Design the middle part of the case of a three-pole 125 A circuit breaker, 78 × 135 mm in plan; it closes the live chambers, confines arc gas and guides the handle. Measured from the mounting plate and the plan's centre, with y toward the line end, it meets the base at 36 mm, where insulating tongues rise to 41 mm and four 6 mm sleeves to 49 mm at (±12.5, ±48) for 2.9 mm screws, and M4 mounting screws pass at (±12.5, ±58.5). The handle turns about an axis 31 mm up at y = -1, from 25.5° toward the line end to 10.5° the other way, with a 14.2 mm wide grip, a skirt of 35 mm radius and ribs to 38 mm. A face cover seats at 59 mm, held by four 2.9 mm screws at (±12.5, 33) and (±35.3, -38). A trip button at (-17, -29) slides 2.5 mm in this part and presses the trip bar, whose 4 mm journals turn 41 mm up at y = -34. The crossbar's 8 mm necks turn 16 mm up at y = -7, and this part keeps both bars in the base. Two accessory cartridges, 18 × 30 × 18 mm, enter from the front, and a 1.5 mm key must reach three calibration screws 51 mm up at the load end. Make 200,000 a year.

The cover sees arcs and hot gas and must insulate, so I choose BMC, compression moulded: it does not melt, and 200,000 a year pays for the tool. Everything pulls along the depth, mostly with 0.5° of draft, except three side pins that form 2.4 mm ports for the calibration key. The skirt's clearance is swept only 45° either side of upright, so it ends within the wide room below; beyond that the rooms already clear the skirt. Swept to 50°, it would leave two slivers that do not pull: at y = -27 to -28, 53 to 55 mm up, they would cut up to 0.7 mm sideways into the walls.

Grooves take the base's tongues with 0.15 mm of play, so a spark at the seam has to go round a step. The cover screws sit on seats at 53 mm, above the sleeves. The mounting screws sink to 45 mm.

Inside, a cylinder of 35.3 mm radius clears the skirt, and two deeper grooves take the ribs. The raised surround crowns at about 71 mm. Its slot is cut to the grip's flanks at both ends of travel, so the slot itself stops the handle.

Each cartridge gets a pocket about 19 × 33 mm with its floor at 39.5 mm. That floor is 2.5 mm thick and closes off the chambers, except for small windows to the trip bar and crossbar.

The model, in CadQuery:

```python
"""Middle cover."""

from math import atan2, copysign, cos, degrees, radians, sin, tan
import cadquery as cq

HALF_W, HALF_H, PITCH, DRAFT = 39, 67.5, 25, 0.5
POLES, WALL_X = (-PITCH, 0, PITCH), PITCH / 2
SEAM, SHOULDER, RIM, FACE, CROWN = 36, 59, 62, 64, 71
CEILING = 56.5
NARROWS = 42.5
LAP = 41
LAP_PLAY = 0.15
CHANNEL, BAY, BAY_WALL, FLUE, ARM_SLOT = 10.5, 13.6, 15.6, 8.7, 3.2  # half widths of the rooms inside
BAY_Y = (-26.8, 19.7)
BAFFLE_Y = (22.8, 25)
SCREEN_Y = 44.6
TRIP_Y = -29.2
ROOF_Y = -42.5
END_WALL = (-51, -49.1)
PORT_D = 2.4
POCKET = 9
MOUTH = 7.3
MOUTH_Y = 55
BEYOND = HALF_H + 3
TERMINAL_Z = 21
MOUNT_Y, MOUNT_D, MOUNT_SEAT = 58.5, 4.5, 45  # four M4 mounting holes on 25 x 117
COVER_SCREW_Y, COVER_SEAT, PILOT, SCREW_HOLE = 48, 53, 2.5, 3.4
SLEEVE_D, SLEEVE_Z = 6, 49  # sleeves insulate the cover screws across the seam
FACE_SCREWS = ((WALL_X, 33), (35.3, -38))
SURROUND_W, SURROUND_Y, SLOT_W = 12.5, (-28.5, 28), 7.7
WIRE_EXIT = (-11, 8)
EXIT_REBATE = (-13.5, 10.5)
BAY_FLOOR = 39.5
TAB_Z = 50
NOTCHES = (-23.8, 20.4)
BUTTON = (-17, -29)
BUTTON_STROKE = 2.5
COLLAR_Z = 60.5
WELL_Z = 52.5
HUB = (-1, 31)
SHAFT = (-7, 16)
BAR = (-34, LAP)
RESET = -10.5
ON = 25.5
JOURNAL = 4
PLAY = 0.1
FINGER_TOP = 1.1
TRIP_ARM_X, TRIP_ARM_L = (16.1, 20), 17
SKIRT_R = 35
WING = 10.5
RIB_T = 1.1
RIB_H = 3
GRIP_ROOT = 4.8
GRIP_TIP = 3.4
GRIP_R = 57
STRAP_R = 2
NECK = 8
ADJUST_Z = 51


def turned(p, angle, about=(0, 0)):
    y, z, a = p[0] - about[0], p[1] - about[1], radians(angle)
    return about[0] + y * cos(a) - z * sin(a), about[1] + y * sin(a) + z * cos(a)


def step(p, length, angle):
    return turned((p[0] + length, p[1]), angle, p)


def heading(a, b):
    return degrees(atan2(b[1] - a[1], b[0] - a[0]))


def on_lever(p, lean):
    return turned((HUB[0] + p[0], HUB[1] + p[1]), -lean, HUB)


def outline(corners, plane="XY"):
    """A closed outline from its corners; a third number rounds that corner."""
    path = cq.Workplane(plane)
    for i, (a, b, c) in enumerate(zip(corners[-1:] + corners, corners, corners[1:] + corners)):
        turn = (heading(b, c) - heading(a, b) + 180) % 360 - 180
        r = b[2] if b[2:] else 0
        lead = r * abs(tan(radians(turn / 2)))
        start = step(b, lead, heading(b, a))
        path = path.lineTo(*start) if i else path.moveTo(*start)
        if r:
            inward = heading(a, b) + turn / 2 + copysign(90, turn)
            middle = step(b, r / cos(radians(turn / 2)) - r, inward)
            path = path.threePointArc(middle, step(b, lead, heading(b, c)))
    return path.close()


def rect(x0, x1, y0, y1, r=0):
    (x0, x1), (y0, y1) = sorted((x0, x1)), sorted((y0, y1))
    return outline([(x0, y0, r), (x1, y0, r), (x1, y1, r), (x0, y1, r)])


def disc(d, centre=(0, 0)):
    return cq.Workplane("XY").moveTo(*centre).circle(d / 2)


def both_halves(corners):
    return corners + [(-x, *rest) for x, *rest in reversed(corners) if x]


def prism(profile, z0, z1, draft=DRAFT):
    """Extrudes a plan from z0 to z1, narrowing by the draft."""
    solid = profile.extrude(abs(z1 - z0), taper=draft)
    if z1 < z0:
        solid = solid.mirror("XY")
    return solid.translate((0, 0, z0))


def both_ends(solid):
    return solid.union(solid.mirror("XZ"))


def at_poles(solid):
    """The middle pole and the right one."""
    return solid.union(solid.translate((PITCH, 0, 0)))


def mirror_right_half(body):
    half = body.intersect(cq.Workplane("XY").box(100, 200, 200, centered=(False, True, True)))
    return half.union(half.mirror("YZ"))


def case_block(z):
    """The outside of the cover up to z, with keyhole grooves for phase barriers."""
    block = prism(rect(-HALF_W, HALF_W, -HALF_H, HALF_H), SEAM, z).faces(">Z").edges().fillet(0.5)
    keyhole = both_halves([(2.3, 63.4, 2), (2.3, 66.2, 0.7), (1.5, 66.2), (1.5, BEYOND)])
    grooves = both_ends(prism(outline(keyhole), z, SEAM))
    for x in (WALL_X, HALF_W):
        block = block.cut(grooves.translate((x, 0, 0)))
    return block


OUTER, CHANNEL_END = PITCH + CHANNEL, SCREEN_Y + 0.75
TONGUES = [(ARM_SLOT, PITCH - ARM_SLOT, *BAFFLE_Y), (PITCH + ARM_SLOT, OUTER + 1.3, *BAFFLE_Y), (CHANNEL, WALL_X - PLAY, BAFFLE_Y[0], 45),
           (CHANNEL, PITCH - CHANNEL, 43.5, 47), (OUTER, OUTER + 1.3, BAFFLE_Y[0], 50), (OUTER, OUTER + 1.3, -50, -23),
           (CHANNEL, PITCH - CHANNEL, BAR[0] - 4, BAR[0] + 4)]


def add_tongues(body, play=0):
    for x0, x1, y0, y1 in TONGUES:
        body = body.union(prism(rect(x0 - play, x1 + play, y0 - play, y1 + play), SEAM, LAP + play))
    sleeve = prism(disc(SLEEVE_D + 2 * play, (WALL_X, COVER_SCREW_Y)), SEAM, SLEEVE_Z + play)
    return body.union(both_ends(sleeve))


def cover_room():
    """The hollow of the middle cover."""
    r, x0, x1 = SKIRT_R + 0.3, WING - RIB_T - 0.2, WING + 0.2
    # for a rib of the handle
    groove = prism(rect(x0 - PLAY, x1 + PLAY, -21.5, 27.5), 52, CROWN).intersect(
        cq.Workplane("YZ").moveTo(*HUB).circle(r + RIB_H).extrude(PITCH)
    )
    # sweep of lever and skirt, ending within the wide room below so that it pulls
    room = (
        outline(both_halves([(12.3, 20), (12.3, 28.8), (11.6, 30.4), (x1, r)]), "XZ")
        .revolve(90, (0, 0, 0), (1, 0, 0))
        .rotate((0, 0, 0), (1, 0, 0), -45)
        .translate((0, *HUB))
    )
    room = (
        room.union(groove)
        .union(prism(rect(-BAY, BAY, BAY_Y[0], BAFFLE_Y[1] - 0.5, 0.8), SEAM, CEILING))
        .union(prism(rect(-CHANNEL, CHANNEL, ROOF_Y, 0), SEAM, CEILING))
        .union(prism(rect(-11.3, 11.3, 0, 33), SEAM, CEILING))
        .union(prism(rect(BAY_WALL, OUTER, ROOF_Y, BAFFLE_Y[0]), SEAM, CEILING))
        .union(prism(rect(PITCH - CHANNEL, OUTER, ROOF_Y, TRIP_Y), SEAM, CEILING))
        .union(prism(rect(-7.5, 7.5, SURROUND_Y[0] + 3, -16, 1), CEILING - 1, 66))
    )
    room = (
        room.union(at_poles(prism(rect(-CHANNEL, CHANNEL, BAFFLE_Y[1], CHANNEL_END), SEAM, LAP + LAP_PLAY)))
        .union(at_poles(prism(rect(-FLUE, FLUE, BAFFLE_Y[1], CHANNEL_END), SEAM, CEILING)))
        .union(at_poles(prism(rect(-ARM_SLOT, ARM_SLOT, 15, 30), SEAM, LAP + LAP_PLAY)))
        .union(at_poles(both_ends(prism(rect(-POCKET, POCKET, 52.5, BEYOND), SEAM, NARROWS))))
        .union(at_poles(both_ends(prism(rect(-MOUTH - 0.2, MOUTH + 0.2, 30, BEYOND), SEAM, CEILING))))
        .union(at_poles(both_ends(prism(rect(-POCKET, POCKET, 63, BEYOND), SEAM, CEILING))))
        .cut(at_poles(prism(rect(-8, 8, END_WALL[0] - 0.3, END_WALL[1] + 0.3), CEILING, SEAM)))
    )
    # grooves for terminal covers
    room = room.union(both_ends(prism(rect(PITCH, OUTER - 0.2, 53, 66.2), SEAM, LAP)))
    room = room.cut(prism(rect(BAY + 1, HALF_W, -21.5, 16.5), CEILING, BAY_FLOOR - 2.5))  # under the accessory pocket
    # Windows through which an accessory works the trip bar and feels the crossbar
    room = room.union(
        prism(rect(TRIP_ARM_X[0] - 0.9, TRIP_ARM_X[1] + 1, -23, BAR[0] + TRIP_ARM_L + 1.2), SEAM, BAR[1] + FINGER_TOP + 0.7, draft=3)
    ).union(prism(rect(PITCH + 3, PITCH + 7.5, 2, 7), SEAM, BAY_FLOOR, draft=3))
    for p in FACE_SCREWS:
        room = room.cut(prism(disc(6.6, p), CEILING, 48))
    room = add_tongues(room, LAP_PLAY)
    room = room.union(cq.Workplane("YZ", origin=(10, 0, 0)).moveTo(*BAR).circle((JOURNAL + 0.3) / 2).extrude(5))
    room = mirror_right_half(room)
    room = room.cut(prism(disc(8, BUTTON), CEILING, WELL_Z - 2.5))
    return room.cut(prism(rect(15, 19.5, -28, -25.5), CEILING, BAR[1] + FINGER_TOP))  # trip bar's rest


def grip_flank(side, lean):
    """Two points on a flank of the handle's grip."""
    return [on_lever((side * y, z), lean) for y, z in ((GRIP_ROOT, SKIRT_R - 1.5), (GRIP_TIP, GRIP_R))]


y0, y1 = SURROUND_Y
crown = [(y1 + 1, 68.7), (23, 68.7, 5), (1, 73.2, 100), (-21, 68.7, 5), (y0 - 1, 68.7)]
surround = (
    prism(rect(-SURROUND_W, SURROUND_W, y0, y1, 3), SHOULDER, CROWN + 1, draft=3)
    .intersect(
        outline([(y0 - 1, SHOULDER), (y1 + 1, SHOULDER), *crown], "YZ")
        .extrude(2 * PITCH)
        .translate((-PITCH, 0, 0))
    )
    .edges()
    .filter(lambda e: e.BoundingBox().zmin > FACE and (abs(e.Center().x) > 1 or abs(e.Center().y) > 25))
    .fillet(1)
)

cover = case_block(SHOULDER).union(surround).union(prism(rect(-14, 14, -17, 15, 1), SHOULDER, RIM - 0.2))
slot = outline(grip_flank(1, ON) + grip_flank(-1, RESET)[::-1], "YZ").extrude(2 * PITCH).translate((-PITCH, 0, 0))
cover = cover.cut(prism(rect(-SLOT_W - 0.1, SLOT_W + 0.1, y0, y1), CROWN + 1, SHOULDER).intersect(slot))

cover = (
    cover.cut(at_poles(both_ends(prism(rect(-MOUTH, MOUTH, MOUTH_Y, BEYOND, 1.5), SHOULDER, CEILING))))
    .union(at_poles(prism(rect(-2.5, 2.5, MOUTH_Y - 1, MOUTH_Y + 0.7, 0.5), CEILING, SHOULDER - 1)))
    # shuts the load end
    .union(at_poles(prism(rect(0.3 - POCKET, POCKET - 0.3, *END_WALL), SEAM, TERMINAL_Z + STRAP_R + 0.3)))
    # over the crossbar
    .union(prism(rect(BAY, BAY_WALL, SHAFT[0] - 4.1, SHAFT[0] + 4.1), SEAM, SHAFT[1] + NECK / 2 + 0.3))
)

for tool in (
    prism(rect(-3.75, 3.75, COVER_SCREW_Y - 3.75, MOUNT_Y + 3.75, 3.7), SHOULDER, COVER_SEAT),
    prism(rect(-3.75, 3.75, 52.4, MOUNT_Y + 3.75, 3.7), SHOULDER, MOUNT_SEAT),  # for M4 cheese heads
    prism(disc(MOUNT_D + 0.15, (0, MOUNT_Y)), MOUNT_SEAT, SEAM),
    prism(disc(SCREW_HOLE + 0.3, (0, COVER_SCREW_Y)), COVER_SEAT, SEAM),
):
    cover = cover.cut(both_ends(tool).translate((WALL_X, 0, 0)))

cover = (
    cover.cut(prism(rect(16.2, PITCH + CHANNEL, -19, 14, 1.5), SHOULDER, BAY_FLOOR))  # accessory pocket
    .cut(prism(rect(30, HALF_W + 1, *WIRE_EXIT), SHOULDER, BAY_FLOOR))
    .cut(prism(rect(HALF_W - 1.9, HALF_W + 1, *EXIT_REBATE), SHOULDER, TAB_Z))
)
for y in NOTCHES:
    cover = cover.cut(prism(rect(HALF_W - 1, HALF_W + 1, y - 1.7, y + 1.7), SHOULDER, TAB_Z + 0.5))
for p in FACE_SCREWS:
    cover = cover.cut(prism(disc(PILOT, p), SHOULDER, 50.5, draft=0))

cover = mirror_right_half(cover).cut(cover_room())

# ports for the key that calibrates the closed breaker
cover = cover.cut(
    cq.Workplane("XZ", origin=(0, END_WALL[0] - 1, 0))
    .pushPoints([(x, ADJUST_Z) for x in POLES])
    .circle(PORT_D / 2)
    .extrude(-(END_WALL[1] - END_WALL[0] + 2))
)

# the button's well
for tool in (
    prism(rect(-4.2, 4.2, -4.2, 4.2, 1), SHOULDER, COLLAR_Z - BUTTON_STROKE),
    prism(disc(5), SHOULDER, WELL_Z),
    prism(disc(2.8), WELL_Z, WELL_Z - 2.5, draft=0),
):
    cover = cover.cut(tool.translate((*BUTTON, 0)))

result = cover
```
